Underwater units bolt to a survey boat's 2 mm aluminium bottom, and each sends a cable inside. One common mount serves all three positions, so 90 are needed a year. Datum: middle of the bolt pattern on the bottom's outer face; z up into the hull, in mm.
- Four M5 screws at x ±11, y ±69, entering up to 7 mm.
- An M20 x 1.5 cable gland at x 0, y -95, with 12 mm of thread and a 29 mm flange.
- Inside, frames cross between y -55 and -24; nothing may stand there.
- Outside, stay within y -130 to 90.
- Thrust of 39 N acts 57 mm below the mounting face.
- It is welded into the bottom, permanently under salt water. No screw hole may become a leak.

A 12 mm gland thread and sealed screw holes need depth that a 2 mm bottom lacks. Raising the whole mount 8 mm into the hull would foul the frames. I therefore mill a 4 mm plate with two bosses that pass up through the bottom, leaving the frames' space free. 6061-T6 bar machines cleanly and welds to the hull.

The bosses stand 8 mm above the datum, so with the plate they give exactly 12 mm for the gland. The M5 holes are 8.3 mm deep and leave 3.7 mm of metal above them: a loose screw cannot let water in. Thrust adds only 39 x 57/138 = 16 N to a pair of screws.

The larger boss is 34 x 48 mm and holds the gland and two screws; the other is 34 x 18 mm. The plate extends 3 mm beyond them at the sides and outer ends, as a land for locating and welding. It measures 40 x 194 mm and covers the gland's whole flange.

CAD program (CadQuery, mm):

```python
"""Mounting pad."""

import cadquery as cq

PAD_T, PAD_W, PAD_ENDS, PAD_GLAND, PAD_SCREW_SPAN, PAD_SCREW_X = 4, 40, (-94, 100), -76, (-50, 88), 11
PAD_BOSSES, PAD_BOSS_H, PAD_BOSS_R, PAD_RIM, PAD_THREAD = [(-91, -43), (79, 97)], 8, 6, 3, 8.3  # two bosses stand up through the bottom plate
GLAND_D = 20
PAD_MIDDLE = sum(PAD_SCREW_SPAN) / 2
PAD_SCREWS = [(x, y - PAD_MIDDLE) for x in (-PAD_SCREW_X, PAD_SCREW_X) for y in PAD_SCREW_SPAN]


def pad_bosses(play=0):
    plan = cq.Sketch()
    for start, end in PAD_BOSSES:
        plan = (
            plan.push([(0, (start + end) / 2 - PAD_MIDDLE)])
            .rect(PAD_W - 2 * PAD_RIM + play, end - start + play)
            .reset()
        )
    return plan.vertices().fillet(PAD_BOSS_R + play / 2).reset()


pad = (
    cq.Workplane("XY")
    .box(PAD_W, PAD_ENDS[1] - PAD_ENDS[0], PAD_T, centered=(True, True, False))
    .edges("|Z")
    .fillet(PAD_BOSS_R + PAD_RIM)
    .translate((0, sum(PAD_ENDS) / 2 - PAD_MIDDLE, -PAD_T))
    .union(cq.Workplane("XY").placeSketch(pad_bosses()).extrude(PAD_BOSS_H))
)

pad = (
    pad.copyWorkplane(cq.Workplane("XY", origin=(0, 0, -PAD_T)))
    .pushPoints(PAD_SCREWS)
    .circle(2.5)
    .cutBlind(PAD_THREAD)  # M5, blind so that no water gets in
    .pushPoints([(0, PAD_GLAND - PAD_MIDDLE)])
    .circle(GLAND_D / 2)
    .cutBlind(PAD_T + PAD_BOSS_H)  # M20 x 1.5
)

result = pad
```
